A pool robot's filter basket has a swinging handle and a swinging bottom door, and each turns on two of these pins, which makes 240,000 a year. At every pivot the moving joint lies between an eye 4 mm thick with a 5.9 mm bore and, next to it, a wall 2.5 mm thick with a 4.66 mm hole. The pins go in by hand from the eye's side and must stay for good. The worst load is a basket full of wet dirt lifted by its handle, about 45 N on two pins, in chlorinated water.

Pushed in by hand and never taken out: that calls for a snap pin, and acetal is springy enough and slides well in the eye.

The 5.6 mm journal is 4.6 mm long, so the 4 mm eye turns freely between the pin's head and the wall. Behind it the pin steps down to 4.6 mm for the wall's hole, and a barb 5.4 mm across catches 2.8 mm further on, which leaves 0.3 mm over the wall's thickness.

To pass the hole, each half of the barb has to give 0.37 mm. A slit 1.2 mm wide leaves room for that, and it runs back almost to the head, so the legs are long and bend by only about 3% strain. A barb turned about the pin's own axis wouldn't go in by hand: along the slit each half of it would be 5.26 mm wide, 0.6 mm more than the hole, and closing the slit doesn't make it narrower. So the barb and tip of each half are turned about a centre 0.4 mm out from the pin's axis, square to the slit, with a radius of 2.3 mm at the barb. Along the slit each half is then 4.58 mm wide; the barb keeps its 5.4 mm square to the slit, and a give of 0.37 mm lets it through. The head is 9.6 mm across.

The mould parts along the pin's axis, square to the slit, so both halves pull away without slides.

The model, in build123d:

```python
"""Pivot pin. A journal and a split end with a barb, for the bail and the door; its head stands on z = 0."""

import math
from build123d import *

PIN_R, PIN_GRIP, PIVOT_R, PIVOT_L = 2.3, 7.4, 2.8, 4.6


def area(points):
    """Positive if the polygon runs anticlockwise."""
    return sum(a[0] * b[1] - a[1] * b[0] for a, b in zip(points, [*points[1:], points[0]])) / 2


def outline(points, plane=Plane.XY, r=0):
    """A polygon with corners of radius r, or of a point's third number."""
    points = points if area(points) > 0 else points[::-1]
    spots, corners, edges = [Vector(p[0], p[1]) for p in points], [], []
    for k, p in enumerate(spots):
        radius = points[k][2] if len(points[k]) > 2 else r
        u, v = (spots[k - 1] - p).normalized(), (spots[(k + 1) % len(spots)] - p).normalized()
        half = math.radians(u.get_angle(v)) / 2
        back = radius / math.tan(half)
        corners.append(
            (p + u * back, p + (u + v).normalized() * radius * (1 / math.sin(half) - 1), p + v * back) if radius else (p, p, p)
        )
    for (a, m, b), (c, _, _) in zip(corners, corners[1:] + corners[:1]):
        if (a - b).length > 1e-6:
            edges.append(Edge.make_three_point_arc(a, m, b))
        if (b - c).length > 1e-6:
            edges.append(Edge.make_line(b, c))
    return plane * Face(Wire(edges))


def rectangle(x0, x1, y0, y1):
    return [(x0, y0), (x1, y0), (x1, y1), (x0, y1)]


def prism(sketch, z0, z1, draft=0, r=0, plane=Plane.XY):
    """A flat sketch or polygon drawn from z0, where it has its size, to z1, narrowing by the draft."""
    face = Pos(0, 0, z0) * (sketch if isinstance(sketch, Face) else outline(sketch, r=r))
    face = face if face.normal_at().Z * (z1 - z0) > 0 else -face
    way = Vector(0, 0, z1 - z0)
    return plane * (Solid.extrude_taper(face, way, draft) if draft else Solid.extrude(face, way))


def block(x0, x1, y0, y1, z0, z1, draft=0, r=0, plane=Plane.XY):
    return prism(rectangle(x0, x1, y0, y1), z0, z1, draft, r, plane)


def cut(*solids):
    add(list(solids), mode=Mode.SUBTRACT)


journal = [(0, 1.8), (4.4, 1.8), (4.8, 0), (PIVOT_R, 0), (PIVOT_R, -PIVOT_L)]
shank = [(PIN_R, -PIVOT_L), (PIN_R, -PIN_GRIP - 0.2), (0, -PIN_GRIP - 0.2)]
barb = [(0, -PIN_GRIP), (PIN_R, -PIN_GRIP), (PIN_R, -PIN_GRIP - 0.5), (1.4, -PIN_GRIP - 2.5), (0, -PIN_GRIP - 2.5)]
# Each half's barb is turned about a centre 0.4 mm out, so that it passes the hole when the slit closes
half = Pos(0, 0.4) * Solid.revolve(outline(barb, Plane.XZ), 360, Axis.Z)
half = half.cut(block(-4, 4, -4, 0.5, 0, -PIN_GRIP - 3))
with BuildPart() as pin:
    revolve(outline([*journal, *shank], Plane.XZ), Axis.Z)
    add([half, half.mirror(Plane.XZ)])
    cut(block(-4, 4, -0.6, 0.6, -0.8, -PIN_GRIP - 3))

result = pin.part
```
